- Keeps dust and wiped-on liquid out of a robot's base, at the service opening in its underside.
- All outlines share one centre. The opening in the casting is 144 × 87 mm with 8 mm corners. Round it runs a rebate, 151 × 94 mm with 11 mm corners, 1 mm deep.
- A flat steel plate closes the opening. Its screws lie outside the rebate and pull it down onto the casting, metal to metal.
- The seal must not reach into the opening, where a belt and leads are passed through.
- The plate comes off now and then for service, and the same seal should go back.
- 600 are needed each year.

The plate lands on metal, so the depth of the rebate sets the squeeze and the screws cannot crush the seal. In a 1 mm rebate I lay 1.5 mm foam, which is squeezed by a third. Closed-cell foam is needed, because open cells would soak up liquid and pass it on.

The outside is 150.6 × 93.6 mm, 0.2 mm clear of the rebate on each side, so the frame drops in without buckling. The inside follows the opening exactly. That leaves a band 3.3 mm wide all the way round.

A flat frame like this is cut in one stroke by a steel-rule die. A moulded ring would need a dearer tool and would seal no better against a flat plate.

The model, in build123d:

```python
"""Bottom gasket."""

from build123d import *

TOP = Plane.XY
GASKET = 1.5  # closed-cell foam, squeezed to the rebate's depth of 1 mm
HATCH = (144, 87)
HATCH_REBATE = (151, 94)


def rectangle(size, radius, at=(0, 0)):
    return [(at[0] + u * size[0] / 2, at[1] + v * size[1] / 2, radius) for u, v in ((1, 1), (-1, 1), (-1, -1), (1, -1))]


def outline(corners):
    """A polygon whose corners (x, y, radius) are rounded."""
    with BuildSketch() as sketch:
        Polygon(*[c[:2] for c in corners], align=None)
        for corner in corners:
            if len(corner) > 2:
                fillet(sketch.vertices().sort_by_distance((*corner[:2], 0))[0], corner[2])
    face = sketch.face()
    return face if face.normal_at().Z > 0 else -face


def place(shape, plane, points=((0, 0),), mode=Mode.ADD):
    with Locations(plane), Locations(*[tuple(p[:2]) for p in points]):
        add(shape, mode=mode)


def prism(plane, corners, start, end, mode=Mode.ADD):
    place(Solid.extrude(outline(corners), (0, 0, end - start)), plane.offset(start), mode=mode)


rebate = HATCH_REBATE
opening = HATCH
radius = 8

with BuildPart() as part:
    prism(TOP, rectangle([size - 0.4 for size in rebate], radius + 3), 0, GASKET)
    prism(TOP, rectangle(opening, radius), 0, GASKET, Mode.SUBTRACT)

result = part.part
```
